Three hatches close the hull of a fire-service carrier from above. They lie side by side on a flat steel flange, and one seal must keep water jets out of all three bays. Positions run rearward from the deck's middle.

- Openings in the flange: 350 mm wide from -493 to -41, 340 mm wide from 10 to 370, and 350 mm wide from 428 to 505.
- The flange's front edge is at -504 over most of its width. Elsewhere it reaches 225 mm from the centreline and back to 554.
- The hatches rest on screw bosses with 14.3 mm heads, which stand 3.2 mm above the flange. These are 212 mm off the centreline along both sides, and on it at -511, -28, -3, 383, 408 and 533.
- Hatches meet at -15.5 and 395.5, where water runs down between them.
- Opened often; -20 to 80 °C. 40 a year.

The bosses fix the gap at 3.2 mm however hard the screws are turned. Closed-cell EPDM foam of 5 mm is then squeezed by 36%, enough to follow an uneven welded flange without pushing the hatches up.

It is one sheet, laser-cut as a frame with three windows, so there are no joints where the hatches meet. The crossbars are 51 and 58 mm wide and lie under both seams. Each hatch therefore seals on its own side of the seam.

The outline is 396 mm wide. That leaves 23 to 28 mm of seal along the sides and keeps the side screws outside it. In front the rim is 10 mm wide, since the flange ends at -504.

Holes of 14.6 mm fit round the four boss heads in the crossbars. The rear boss only nicks the edge, by 1.3 mm, and 21 mm of rim remain inside it.

The model, in CadQuery:

```python
"""Deck gasket."""

import cadquery as cq

SIDES = (-1, 1)
HULL_X = 195
HULL_FRONT = -500
HULL_REAR = 524
GASKET = 5
BOSS_HEAD = 14.287
GASKET_OUT = 3
BAYS = ((175, -493, -41), (170, 10, 370), (175, 428, 505))  # half width and ends of the openings in the top flange
HATCHES = {"Front": (-523, -16, 4, 140), "Battery": (-15, 395, 3, 170), "Rear": (396, 545, 2, 80)}  # ends, and count and step of the screws at each side
HATCH_SCREW_X = 212
HATCH_INSET = 12


def hatch_screws(*names):
    """Down both sides, and one in the middle of each end."""
    spots = []
    for front, rear, count, step in map(HATCHES.get, names):
        spots += [(s * HATCH_SCREW_X, (front + rear) / 2 + (k - (count - 1) / 2) * step) for s in SIDES for k in range(count)] + [(0, front + HATCH_INSET), (0, rear - HATCH_INSET)]
    return spots


def rounded_plate(width, front, rear, radius):
    return (
        cq.Workplane("XY", origin=(0, (front + rear) / 2, 0))
        .rect(width, rear - front)
        .extrude(GASKET)
        .edges("|Z")
        .fillet(radius)
    )


def flange(out, hole):
    """The frame round the three bays"""
    frame = rounded_plate(2 * (HULL_X + out), HULL_FRONT - out, HULL_REAR + out, 15)
    for half, front, rear in BAYS:
        frame = frame.cut(rounded_plate(2 * half, front, rear, 10))
    screws = cq.Workplane("XY").pushPoints(hatch_screws(*HATCHES)).circle(hole / 2).extrude(GASKET)
    return frame.cut(screws)


result = flange(GASKET_OUT, BOSS_HEAD + 0.3)
```
